- A robot's base has a seat at the front, where an owner can later fit a stop that narrows the robot's turn. Until then, this part covers the seat and its thread.
- Seat: flat and level, 25 mm from a low upright wall at the back to the front edge, and about 190 mm long.
- One M8 thread, 14 mm deep, in the middle of the length and 13 mm in front of the wall.
- It carries no load, but it gets knocked and must not swing round on its fixing.
- Workshop air, with some oil and dust.
- The owner removes it with one hex key.
- 400 a year.

With no load to carry, a plain bar will do: 18 x 190 mm, 10 mm thick, laser-cut from S235. It has one 9 mm hole for an M8 screw, in the middle of its length, 11 mm from the rear edge and 7 mm from the front edge.

A single screw would let a bar swing, but the seat's back wall prevents that. The bar's rear edge lies 13 - 11 = 2 mm from the wall, and its ends are 95 mm from the screw. They touch after about 1.2°, so no second screw or pin is needed. The front edge lies 25 - 13 - 7 = 5 mm behind the edge of the seat. A knock that turns the bar against the wall brings one front corner 2 mm forward, so it stays 5 - 2 = 3 mm behind the edge. With the hole midway between the front and rear edges, the corner would come 4 mm forward from only 3 mm behind the edge, so it would stand out by 1 mm and could catch a sleeve. Fitted the other way round, the bar could turn until a corner stood out by 13 + 11 + 6 - 25 = 5 mm, so the laser also marks the wider side "WALL", 0.3 mm deep. The hole is drilled: the 7 - 4.5 = 2.5 mm of steel in front of it is too narrow for a clean laser cut in 10 mm plate.

Once drilled, the blank is tumbled to take off the burrs of laser and drill, then blackened. That is enough against workshop air, and adds no thickness under the screw head.

CAD program (OpenSCAD, mm):

```openscad
/*
Stop bar, drawn where it lies on the robot's base.

The origin is where J1, the upright axis of the robot's turn, meets the base's mounting face; X is forward and Z up.
The seat is at Z 153, and its thread at X 267, Y 0.
*/

$fn = 96;
eps = 0.01;

CLEAR = 9;  // for M8
LEDGE_X = 267;
LEDGE_Z = 153;
STOP_BAR_T = 10;
STOP_BAR = [[-11, -95], [7, -95], [7, 95], [-11, 95]];  // it covers the seat for a stop that narrows J1 further; its wider side lies to the wall
MARK_DEPTH = 0.3;
MARK = [  // the letters of WALL, on the wider side
    [[15, 9], [16, 9], [16.8, 5.8], [17.6, 9], [18.4, 9], [19.2, 5.8], [20, 9], [21, 9], [19.7, 4], [18.7, 4], [18, 6.8], [17.3, 4], [16.3, 4]],
    [[22, 4], [23, 4], [23.5, 5.2], [25.5, 5.2], [26, 4], [27, 4], [25, 9], [24, 9]],
    for (x = [28, 32]) [[x, 4], [x + 3, 4], [x + 3, 5], [x + 1, 5], [x + 1, 9], [x, 9]]
];

module screw_hole() {  // drilled, as the steel in front is too narrow for the laser
    translate([0, 0, -eps])
        cylinder(d = CLEAR, h = STOP_BAR_T + 2 * eps);
}

module mark() {  // its y points to the wall
    translate([0, 0, STOP_BAR_T - MARK_DEPTH])
        rotate([0, 0, 90])
            linear_extrude(MARK_DEPTH + eps)
                for (letter = MARK)
                    polygon(letter);
}

translate([LEDGE_X, 0, LEDGE_Z])
    difference() {
        linear_extrude(STOP_BAR_T)
            polygon(STOP_BAR);
        screw_hole();
        mark();
    }
```
